Design the pivot shaft of a robot's lifting wedge; two a year. Measure from the robot's middle plane; the shaft is symmetrical about it.

- Worm wheel in the middle: 12 mm bore, 24 long, 4 mm keyway.
- Two ball bearings, 12 mm bore, between 18.9 and 23.9 on each side.
- An angle sensor with a 12 mm bore, on one side, from 24 to 40.
- An arm hub on each side, from 47 to 63: 12 mm bore, 4 mm keyway. Both arms must stand at the same angle.
- Side plates, inner faces at 72, 4 mm thick. Each holds a flanged bearing of 8 mm bore, from 70.9 to 75.9, with an inner ring 10.4 mm across.

The drive can put in 17.7 N m, and an uneven load may send it all to one arm. The shaft must slide through its bearings at assembly, and end play must stay under 1 mm. Keep it light.

All the torque runs between the middle and the arms, so only the 12 mm part needs strength. The keyways are 2.5 mm deep. Taken as a 9.5 mm round there, the shaft sees 16 x 17,700 / (π x 9.5³) = 105 MPa in shear. 7075-T6 bears that, and saves about 80 g over steel.

It is turned 154 mm long. The main diameter is 11.98 mm and the end journals 7.98, so it slides into its bearings. A shoulder 10 mm across at each end meets only the bearing's inner ring, with 0.3 mm of play on each side.

Three keyways are milled in one line in one setting: 20 mm long for the wheel and 14 mm for each hub. Being in line, they set both arms to the same angle.

The model, in build123d:

```python
"""Wedge shaft."""

from collections import namedtuple
from build123d import *

SIDES = (-1, 1)
PLATE = 4
ARM_PLATE = 5
SLIP = 0.02  # taken off a shaft that slides into a bearing or a hub
KEY = 4
KEYWAY_SHAFT = 2.5
HUB_KEY, WHEEL_KEY = 14, 20
Bearing = namedtuple("Bearing", "bore outside width inner_ring flange_d flange balls", defaults=[0, 0, False])
BOX_BEARING = Bearing(12, 21, 5, 14.9, 23, 1.1, True)  # F6801
PIVOT_BEARING = Bearing(8, 16, 5, 10.4, 18, 1.1, True)  # F688
PIVOT_D = BOX_BEARING.bore
ARM_HUB_L = 16
CLIMBER_HALF = 72
WEDGE_ARM_Y = 65.5


def turned(outside, inside=None):
    """The half section of a turned piece, from (diameter, z) rows."""
    inside = inside or [(0, outside[0][1]), (0, outside[-1][1])]
    with BuildSketch(Plane.XZ) as section:
        Polygon(*[(d / 2, z) for d, z in (*outside, *inside[::-1])], align=None)
    return section.sketch


def shaft_outside(half):
    """Rows of a pivot shaft between side plates that stand half from the middle."""
    shoulder, end, journal, d = half - PIVOT_BEARING.flange - 0.3, half + PLATE + 1, PIVOT_BEARING.bore - SLIP, PIVOT_D - SLIP
    rows = [(d, shoulder - 0.8), (10, shoulder), (journal, shoulder), (journal, end - 0.5), (journal - 1, end)]
    return [(d, -z) for d, z in rows[::-1]] + rows


def shaft_keys(arm_y):
    """Place and length of each key."""
    return [(0, WHEEL_KEY), *[(s * (arm_y - ARM_PLATE / 2 - ARM_HUB_L / 2), HUB_KEY) for s in SIDES]]


half = CLIMBER_HALF
arm_y = WEDGE_ARM_Y

with BuildPart() as shaft:
    revolve(turned(shaft_outside(half)), Axis.Z)
    with BuildSketch(Plane.YZ.offset(PIVOT_D / 2 - KEYWAY_SHAFT)):
        for z, length in shaft_keys(arm_y):
            with Locations((0, z)):
                SlotOverall(length, KEY, rotation=90)
    extrude(amount=KEY, mode=Mode.SUBTRACT)

result = shaft.part
```
